- Links the twist drive in a robot's upper arm to the elbow drive below it.
- Datum: where the arm's axis meets the elbow's axis; x outward along the elbow's axis.
- Twist drive, 46 across: output face 108 mm up, with a 10 mm pilot 2 mm high and four M3 threads on a 24 mm circle.
- Elbow drive: case 56 across, its front at x −9. A nose 40 across stands out of it, and the output turns at x −3. Four M3 threads on a 49 mm circle.
- Arm covers screw on with M3 at x −3, 7 mm before and behind the axis, 52 and 84 mm up.
- At 135 degrees the bent forearm comes within 18 mm of the arm's axis, 44 to 61 mm up. The covers must pass between.
- Loads: 18 N m about the elbow, 15 N m sideways, 8 N m of twist.
- Make 100 a year.

The spar turns a corner between two drives at right angles, in a thin arm. One milled piece does this without a joint.

A flange, 46 mm across and 5 thick, bolts to the twist drive. A flat web drops from it to a round plate of 28.5 mm radius, bored 40 mm for the elbow drive's nose. There the web is 5 mm thick and ends at x −4. With the screws sunk, the output turns 1 mm clear of it.

Between the drives the web is 6 mm thick and necks to 26 mm. That leaves 5 mm to the fully bent forearm, room for the cover's wall and a gap.

The neck sets the material. Sideways load bends it across its thickness. Two M3 holes leave 20 mm of width, so 15,000 / (20 × 6² / 6) = 125 MPa. Aluminium 7075-T6 yields near 500 MPa, which leaves a reserve for the peaks round the holes.

The part in FreeCAD (millimetres):

```python
"""Elbow spar."""

import math

import FreeCAD as App
import Part
from FreeCAD import Vector

TWIST_DROP = 84
UPPER_ARM = 192
CLEAR = {2: 2.4, 3: 3.4, 4: 4.5, 5: 5.5}
SUNK_HEAD = 2.24  # ISO 10642, in diameters
LEAD_IN = 0.4
ACTUATOR_NOSE = 6
ACTUATOR_PILOT = 10
ACTUATORS = {56: dict(nose=40, flange=35, screw=4, pcd=25, start=45, front=49, back=38, socket=-36), 46: dict(nose=31, flange=30, screw=3, pcd=24, start=0, front=40, back=36, socket=-26)}
BRACKET_T = 5
ELBOW_FACE_X = -3
ELBOW_WEB = (-9, -4, -3)
ARM_POST_Y = 7
ELBOW_POSTS = (84, 52)
X, Y, Z = Vector(1, 0, 0), Vector(0, 1, 0), Vector(0, 0, 1)
FAR = 2000


def bolt_circle(centre, u, v, pcd, count=4, start=45):
    """Points round the centre, in the plane of u and v."""
    angles = [math.radians(start + 360 * k / count) for k in range(count)]
    return [centre + u * (pcd / 2 * math.cos(a)) + v * (pcd / 2 * math.sin(a)) for a in angles]


def outline(*corners):
    """A face in the YZ plane inside a taut band that runs anticlockwise round circles (y, z, radius); a negative radius is an inside corner, none a sharp one."""
    circles = [(Vector(0, c[0], c[1]), c[2] if len(c) > 2 else 0) for c in corners]
    runs = []
    for (a, ra), (b, rb) in zip(circles, circles[1:] + circles[:1]):
        angle = math.atan2((b - a).z, (b - a).y) - math.acos((ra - rb) / (b - a).Length)
        out = Vector(0, math.cos(angle), math.sin(angle))
        runs.append((a + out * ra, b + out * rb, angle))
    edges = []
    for (centre, r), before, after in zip(circles, runs[-1:] + runs, runs):
        if (before[1] - after[0]).Length > 1e-6:
            way = math.copysign(1, r)
            middle = before[2] + way * (way * (after[2] - before[2]) % math.tau) / 2
            edges.append(Part.Arc(before[1], centre + Vector(0, math.cos(middle), math.sin(middle)) * r, after[0]).toShape())
        edges.append(Part.LineSegment(after[0], after[1]).toShape())
    return Part.Face(Part.Wire(edges))


def both_sides(half):
    """The corners of a symmetric outline, from those at positive y, listed upward."""
    return [*half, *[(-c[0], *c[1:]) for c in half[::-1] if c[0]]]


def drilled(places, way, d, depth):
    """Holes whose mouths face along way."""
    return [Part.makeCylinder(d / 2, depth, p - way * depth, way) for p in places]


def countersunk(places, way, m, depth):
    r = math.ceil(SUNK_HEAD * m * 10) / 20
    sinks = [Part.makeCone(m / 2, r, r - m / 2, p - way * (r - m / 2), way) for p in places]
    return drilled(places, way, CLEAR[m], depth) + sinks


def lead_in(mouth, way, d):
    return Part.makeCone(d / 2 - LEAD_IN, d / 2 + LEAD_IN, 2 * LEAD_IN, mouth - way * (2 * LEAD_IN), way)


ELBOW = Vector(ELBOW_FACE_X, 0, 0)
ELBOW_SEATS = [Vector(ELBOW_WEB[2], y, z) for y in (-ARM_POST_Y, ARM_POST_Y) for z in ELBOW_POSTS]

top = UPPER_ARM - TWIST_DROP
under = top - BRACKET_T

disc = Part.makeCylinder(46 / 2, BRACKET_T, Vector(0, 0, under))
face = outline(*both_sides([(0, 0, 28.5), (25, 35, -12), (19, under - 6, -6), (20, under), (20, under + 1)]))
face.translate(X * ELBOW_WEB[0])
web = face.extrude(X * (ELBOW_WEB[2] - ELBOW_WEB[0]))
web = web.cut(Part.makeBox(FAR, 2 * FAR, FAR + 27, Vector(ELBOW_WEB[1], -FAR, -FAR)))
part = disc.fuse(web).removeSplitter()

# elbow actuator's nose and its screws
nose = ACTUATORS[56]["nose"]
nose_back = ELBOW - X * ACTUATOR_NOSE
nose_screws = bolt_circle(nose_back + X * BRACKET_T, Y, Z, ACTUATORS[56]["front"])
part = part.cut(drilled([ELBOW], X, nose, ACTUATOR_NOSE))
part = part.cut(lead_in(nose_back, -X, nose))
for tool in countersunk(nose_screws, X, 3, BRACKET_T):
    part = part.cut(tool)

# output pilot and screws in the disc
drive = Vector(0, 0, top)
output_screws = bolt_circle(Vector(0, 0, under), X, Y, ACTUATORS[46]["pcd"], start=ACTUATORS[46]["start"])
part = part.cut(drilled([drive], Z, ACTUATOR_PILOT, 2.5))
part = part.cut(lead_in(drive, Z, ACTUATOR_PILOT))
part = part.cut(drilled(output_screws, -Z, CLEAR[ACTUATORS[46]["screw"]], BRACKET_T))

part = part.cut(drilled(ELBOW_SEATS, X, 3, ELBOW_WEB[2] - ELBOW_WEB[0]))

result = part.removeSplitter()
Part.show(result)
```
